Job: stop a caulking gun's rod from sliding back, let it pass forward, and free it when the thumb presses.

The rod is smooth steel, 8 mm in diameter, pushed rearward with up to 490 N; friction may be as low as 0.15. Take heights from its axis. The handle offers a T-shaped lug: a web 5.2 mm wide, starting 11 mm above the axis, with a head 13 mm wide behind this part. The head holds the rear face at a height of 16.5 mm. A 10.8 mm spring round the rod presses the front face rearward with about 12 N. When the part stands square to the rod, a spur 16.5 to 19.3 mm below the axis stops its front face.

The thumb presses forward from behind the gun, some 35 to 50 mm below the axis. Site use, wet and dusty. 200,000 a year.

The lug holds the top and the spring pushes the middle rearward, so a plate with a slightly large hole will lean and bite by itself. Rearward load makes it bite harder; forward motion drags it toward square.

I choose 3 mm C45 with an 8.4 mm hole, countersunk to leave a 2.2 mm land. It bites over 3.4 mm at a lean of 8.2 degrees, and locks from a friction of 3.4 / (2 × 16.5) = 0.10.

Even if the metal beside the hole took the full 490 N × 16.5 mm, 7 mm of width gives about 770 MPa. That is too much for mild steel, but not for C45 hardened to 48 HRC.

The top is a fork with a 6.2 mm slot round the web. Below, the lever bends 21 degrees rearward to an 18 mm thumb tail. The bend lies 32.5 mm from the hole, so it can't distort it. A progressive die makes the blank; the hole is sized after tumbling to keep its edges sharp.

The part in OpenSCAD (millimetres):

```openscad
// Brake lever. x runs down the lever from its hole; the thumb tail bends toward +z.

$fn = 96;

LEVER_T = 3;
LEVER_TOP = 18.7;
LEVER_KNEE = 32.5;
TAIL_L = 18;
TAIL_BEND = 21;
TAIL_R = 9;
LEVER_W = 17;
LEVER_HOLE = 8.4;
LEVER_LAND = 2.2;
THUMB_R = 7;
FORK_W = 6.2;
FORK_BOTTOM = 9.2;
FORK_R = 1.5;
LEVER_SINK = LEVER_HOLE + 2 * (LEVER_T - LEVER_LAND);

eps = 0.01;
bend_steps = 16;

bend_z = TAIL_R + LEVER_T / 2;
bend_x = LEVER_KNEE - bend_z * tan(TAIL_BEND / 2);
tip_x = LEVER_KNEE + TAIL_L * cos(TAIL_BEND);
tip_z = TAIL_L * sin(TAIL_BEND);
dx = LEVER_T / 2 * sin(TAIL_BEND);
dz = LEVER_T / 2 * cos(TAIL_BEND);

// Point on the knee's arc of this radius, at an angle from the arc's start.
function on_bend(radius, angle) =
    [bend_x + radius * sin(angle), bend_z - radius * cos(angle)];

// Side view, x by z.
module profile() {
    polygon(concat(
        [[-LEVER_TOP - eps, -LEVER_T / 2]],
        [for (i = [0 : bend_steps]) on_bend(TAIL_R + LEVER_T, TAIL_BEND * i / bend_steps)],
        [[tip_x + dx, tip_z - dz], [tip_x - dx, tip_z + dz]],
        [for (i = [bend_steps : -1 : 0]) on_bend(TAIL_R, TAIL_BEND * i / bend_steps)],
        [[-LEVER_TOP - eps, LEVER_T / 2]]
    ));
}

// Top view with the rounded fork; it runs on past the thumb end.
module plan() {
    offset(r = FORK_R) offset(delta = -FORK_R)
    offset(r = -FORK_R) offset(delta = FORK_R)
    difference() {
        translate([-LEVER_TOP, -LEVER_W / 2])
            square([LEVER_TOP + LEVER_KNEE + 2 * TAIL_L, LEVER_W]);
        translate([-LEVER_TOP, 0])
            square([2 * (LEVER_TOP - FORK_BOTTOM), FORK_W], center = true);
    }
}

// Cuts the two corners of the thumb end, square to the tail.
module thumb_corners() {
    translate([LEVER_KNEE, 0, 0])
    rotate([0, -TAIL_BEND, 0])
    for (side = [0, 1])
        mirror([0, side, 0])
        translate([TAIL_L - THUMB_R, LEVER_W / 2 - THUMB_R, 0])
        linear_extrude(height = 2 * LEVER_T, center = true)
        difference() {
            square(THUMB_R + 1);
            circle(r = THUMB_R);
        }
}

// Through hole with a 90 degree countersink from the top face.
module csk_hole() {
    cylinder(d = LEVER_HOLE, h = 4 * LEVER_T, center = true);
    translate([0, 0, LEVER_T / 2 - LEVER_SINK / 2])
        cylinder(r1 = 0, r2 = LEVER_SINK / 2 + eps, h = LEVER_SINK / 2 + eps);
}

difference() {
    intersection() {
        rotate([90, 0, 0])
            linear_extrude(height = LEVER_W + 2 * eps, center = true)
            profile();
        translate([0, 0, -LEVER_T])
            linear_extrude(height = tip_z + 2 * LEVER_T)
            plan();
    }
    thumb_corners();
    csk_hole();
}
```
